The upper body of a delivery robot stands on four of these, across the open slit through which a laser scanner looks out; 12,000 are needed a year. Each joins a 3 mm steel deck to a 5 mm aluminium plate whose facing sides are 82 mm apart, with one 5.5 mm hole on the post's line in each. A sill taken at speed bends its ends with an estimated 25 N m. Two of the four pass a 29 mm round hole in a sheet between the plates, at any turn about their own axis, and stand just outside the scanner's field, where a bright surface could return stray light.

A post between two holes needs square ends and a thread in each, which slotted profile gives once it is sawn and tapped.

- **Stock:** 20 × 20 slotted aluminium profile, 6063-T6, bought black anodised so that it stays dark in the slit. It is cut to 82 mm.
- **Ends:** the 4.2 mm core hole is tapped M5, 14 deep. Screws of 12 and 16 mm reach 9 and 11 mm in through deck and plate.
- **Section:** the joint, not the bar, sets the width. An M5 drawn to 4 kN lets the end tip about its edge only at 4 kN × 10 mm = 40 N m, against the 25 expected.
- **Passing the sheet:** with corners rounded to 1.5 mm the section is 27 across, so it clears the 29 mm hole by 1 mm however it is turned.

The model, in build123d:

```python
"""Gap post."""

import math
from build123d import *

UP = (Align.CENTER, Align.CENTER, Align.MIN)
CLEAR = {3: 3.4, 4: 4.5, 5: 5.5}  # clearance holes, ISO 273 medium
DECK_Z = 230
DECK_T = 3
FLOOR_Z = 315
DECK_TOP = DECK_Z + DECK_T
GAP_POST_L = FLOOR_Z - DECK_TOP
POST_W, POST_BORE, POST_CORNER, POST_TAP = 20, 4.2, 1.5, 14  # 20 x 20 profile, slot 5
SLOT_W, SLOT_LIP, SLOT_INNER_W, SLOT_SIDE, SLOT_DEEP = 5, 1.8, 11.5, 3.1, 6.35


def tan(degrees):
    return math.tan(math.radians(degrees))


def facing(way, x, y, z):
    """A plane whose z points to the front (1) or the back (-1), and whose y points up."""
    return Plane((x, y, z), (-way, 0, 0), (0, way, 0))


def peg(plane, diameter, length, draft=0):
    """A round post from the plane along its z, which widens by the draft."""
    with BuildPart(plane) as post:
        if draft:
            Cone(diameter / 2, diameter / 2 + length * tan(draft), length, align=UP)
        else:
            Cylinder(diameter / 2, length, align=UP)
    return post.part


def slot_outline():
    """One T-slot of the profile, on the side toward +y, from right to left."""
    right = [(SLOT_W / 2, 0), (SLOT_W / 2, SLOT_LIP), (SLOT_INNER_W / 2, SLOT_LIP), (SLOT_INNER_W / 2, SLOT_SIDE), (SLOT_W / 2, SLOT_DEEP)]
    return [(x, POST_W / 2 - depth) for x, depth in right + [(-x, depth) for x, depth in reversed(right)]]


length = GAP_POST_L
cross_holes = ()

with BuildPart() as bar:
    with BuildSketch():
        RectangleRounded(POST_W, POST_W, POST_CORNER)
        with PolarLocations(0, 4):
            Polygon(*reversed(slot_outline()), align=None, mode=Mode.SUBTRACT)
        Circle(POST_BORE / 2, mode=Mode.SUBTRACT)
    extrude(amount=length)
    with Locations((0, 0, 0), (0, 0, length)):
        Cylinder(5 / 2, 2 * POST_TAP, mode=Mode.SUBTRACT)
    for z in cross_holes:
        add(peg(facing(1, 0, -POST_W, z), CLEAR[4], 2 * POST_W), mode=Mode.SUBTRACT)

result = bar.part
```
